- Spacer between a turntable's frame and its payload plate. Three are stacked at each side. Moving a pair from above the plate to below it raises the plate by one step of 20 mm.
- Datum: the middle of the frame's side wall, y along it.
- Frame seat: 20.2 mm wide; the gap it lies in is 320 mm long.
- Three M8 screws run through plate and bars into the frame, at y = -135, 0 and 135. A 10 mm guide pin passes at y = 70; the plate, not the bar, is located by it.
- The two stacks stand 378 mm apart. They must not tilt the plate by more than a few arc seconds.
- Users restack the bars by hand and won't look which way round they go.
- Load: 300 N in any direction, as the frame turns over.
- 144 a year, used in sets of six.

Height is what matters here: a difference of 0.01 mm between stacks 378 mm apart tilts the plate by 5.5 arc seconds. So the six bars of a set are ground to height together, and any order of stacking gives the same result.

The bar is 20 mm high, one step, and 20 mm wide, to sit within the 20.2 mm seat. At 314 mm it has 3 mm to spare at each end of the gap. The load is trifling for that section, so 6061 does, milled and then anodised, with the ground faces masked.

To fit either way round, it is symmetrical. The three screw holes already are; the guide pin gets a second hole at y = -70. Both are 11 mm wide, so the 10 mm pin passes freely and only the plate is located by it. The screw holes are 9 mm.

The bar's edges and both mouths of each hole have a chamfer of 0.5 mm, cut before the bars are ground, and the burr that grinding leaves is stoned off before they are anodised. Users handle the bars, and a knock on a sharp edge would raise a burr on the height face: one that lifts a stack by 0.01 mm costs the same 5.5 arc seconds.

The model, in CadQuery:

```python
"""Height bar. Fits either way round; the six of a table are finished to height together."""

import cadquery as cq

LEAD_IN = 0.5  # chamfer on turned and milled edges
PLATE_L = 314
BAR_W = 20
BAR_H = 20
GUIDE_D = 10
METRIC = {3: (0.5, 3.4, 6.5, 5.5, 2.5), 4: (0.7, 4.5, 8, 7, 3), 5: (0.8, 5.5, 10, 8.5, 4), 6: (1, 6.6, 11, 10, 5),
          8: (1.25, 9, 15, 13, 6), 10: (1.5, 11, 18, 16, 8), 12: (1.75, 13.5, 20, 18, 10), 16: (2, 17.5, 26, 24, 14)}

PLATE_SCREWS = [(0, y) for y in (-135, 0, 135)]
PLATE_DOWELS = [(0, way * 70) for way in (-1, 1)]

bar = (
    cq.Workplane("XY", origin=(0, 0, -BAR_H))
    .box(BAR_W, PLATE_L, BAR_H, centered=(True, True, False))
    .edges()
    .chamfer(LEAD_IN)
)

# screws
bar = bar.faces(">Z").workplane(origin=(0, 0, 0)).pushPoints(PLATE_SCREWS).hole(METRIC[8][1])

# guide pin
bar = bar.faces(">Z").workplane(origin=(0, 0, 0)).pushPoints(PLATE_DOWELS).hole(METRIC[GUIDE_D][1])

bar = bar.edges("%CIRCLE").chamfer(LEAD_IN)  # both mouths of each hole

result = bar
```
